At the elbow end of a painting robot's hollow arm, the cables loop over the joint's axis. A fitter needs to get at them and at the joint's screws; at all other times the opening must be shut tight.
- Opening: 128 mm across, in a flat milled land 170 mm across, on the elbow's axis.
- Eight M5 threads on a 149 mm circle, the first at 22.5°.
- A rubber gasket, 1.6 mm thick when squeezed, lies between.
- Inside pressure 8 kPa at most.
- It rides at the arm's moving end, so grams count.
- Solvent, overspray; 400 a year.

Pressure hardly loads this lid: 8 kPa on a 149 mm circle gives 1.24 × 0.008 × 74.5² / 5² = 2.2 MPa. What sets the thickness is the gasket, which must stay squeezed between screws 57 mm apart. I choose 5 mm of 6061-T6. Steel of that thickness would weigh nearly three times as much at the end of the arm.

The cap is a plain disc of 168 mm, 1 mm inside its land's edge all round. The 5.5 mm holes leave nearly 7 mm of metal to the edge. There is no spigot, because the eight screws place it well enough for a flat seal.

With only an outline and eight holes, it is cut from sheet by laser in one pass and needs no machining.

The part in CadQuery (millimetres):

```python
"""Upper cap."""

import cadquery as cq

CLEAR = {3: 3.4, 4: 4.5, 5: 5.5, 6: 6.6, 8: 9, 10: 11, 12: 13.5, 16: 18}
UPPER_CAP = (168, 128, 149, 8)
CAP_T = 5

diameter, _, screw_circle, screw_count = UPPER_CAP

result = (
    cq.Workplane("XY")
    .circle(diameter / 2)
    .extrude(CAP_T)
    .faces(">Z")
    .workplane(origin=(0, 0, CAP_T))
    .polarArray(screw_circle / 2, 180 / screw_count, 360, screw_count)
    .hole(CLEAR[5])
)
```
